A sliding aluminium plate hangs on a steel shaft at two points. One point clamps the shaft. Yours is the other: it holds the shaft sideways and vertically, but lets it slip lengthwise by 0.08 mm as the plate warms from 20 to 50 °C.

From the shaft's axis, the plate's underside is 56.04 mm up, and 0.01 mm matters there because an oil film depends on it. Two M12 screws come down through the plate at 57 mm each side of the axis and reach 23 mm below its underside. The shaft is ground to 62.95 mm. Between 102 and 134 mm from mid-shaft its surface is free for you.

A rubber stop ring, 82 mm outside, bears on your inner face. Everything moves inside a 160 mm wide slot. The side load is at most 4.7 kN, in mineral oil. Two per table, 40 a year.

A plain bore does both jobs. Honed to 62.96 mm, it leaves 0.01 mm of play: close enough to hold the shaft, free enough for it to creep through. No clamp or slit is wanted.

The body is ductile iron, milled from continuous-cast bar, which stands the knocks of the stop ring. It is 32 mm thick, using the free length of shaft, and 140 mm wide, so it clears the slot by 10 mm a side.

The outline narrows downwards to save moving mass, but its bottom stays 44 mm below the axis. That backs the whole 82 mm ring and leaves 12.5 mm of iron under the bore.

Two M12 threads, 26 mm deep, take the screws. At about 27 kN each, their friction holds 2 x 27 x 0.12 = 6.5 kN. The top is ground last, true to the bore.

The model, in build123d:

```python
"""Tail carriage. The shaft is free to slide in it as the plate warms."""

from build123d import *

FILM = 0.04  # ground into the carriages' height; 0.013 more at 50 C
CARRIAGE_SCREW_X = 57
JOURNAL_D = 63
AXIS_DROP = 56
SHAFT_D = JOURNAL_D - 0.05
CARRIAGE_W, CARRIAGE_T, CARRIAGE_ARM, CARRIAGE_R, CARRIAGE_TAP = 140, 32, 38, 11, 26
CARRIAGE_BORE, TAIL_DROP = SHAFT_D + 0.01, 44  # honed to the shaft
LUG_W = 50
LUG_TO = 60
COARSE = {4: 0.7, 5: 0.8, 6: 1, 8: 1.25, 10: 1.5, 12: 1.75, 20: 2.5, 24: 3}
M = {d: (d, pitch) for d, pitch in COARSE.items()}
UNDER = (Align.CENTER, Align.CENTER, Align.MAX)
CARRIAGE_TOP = AXIS_DROP + FILM


def row(pitch, count=2):
    return [(k - (count - 1) / 2) * pitch for k in range(count)]


def mirrored(half):
    return half + [(-x, y) for x, y in reversed(half)]


def tap_drill(size, depth):
    """Diameter and depth of the drilled hole under a thread."""
    d, pitch = size
    return round(d - pitch + 0.01, 1), round(depth + 2.5 * pitch)


def tapped_hole(size, depth):
    core, core_depth = tap_drill(size, depth)
    Cylinder(size[0] / 2, depth, align=UNDER, mode=Mode.SUBTRACT)
    Cylinder(core / 2, core_depth, align=UNDER, mode=Mode.SUBTRACT)


def carriage_outline(drops, top=CARRIAGE_TOP):
    """drops: how far each corner of the lower part lies under the axis."""
    with BuildSketch(mode=Mode.PRIVATE) as outline:
        Polygon(*mirrored([*[(LUG_W / 2, -drop) for drop in drops], (CARRIAGE_W / 2, AXIS_DROP - CARRIAGE_ARM), (CARRIAGE_W / 2, top)]), align=None)
        fillet([v for v in outline.vertices() if 1 - LUG_TO < v.Y < AXIS_DROP], CARRIAGE_R)
        fillet([v for v in outline.vertices() if not 1 - LUG_TO < v.Y < AXIS_DROP], 2)
    return outline.sketch


drops = (TAIL_DROP,)

with BuildPart() as carriage:
    with BuildSketch(Plane.XZ):
        add(carriage_outline(drops))
        Circle(CARRIAGE_BORE / 2, mode=Mode.SUBTRACT)
    extrude(amount=CARRIAGE_T / 2, both=True)
    with Locations(*[(x, 0, CARRIAGE_TOP) for x in row(2 * CARRIAGE_SCREW_X)]):
        tapped_hole(M[12], CARRIAGE_TAP)

result = carriage.part
```
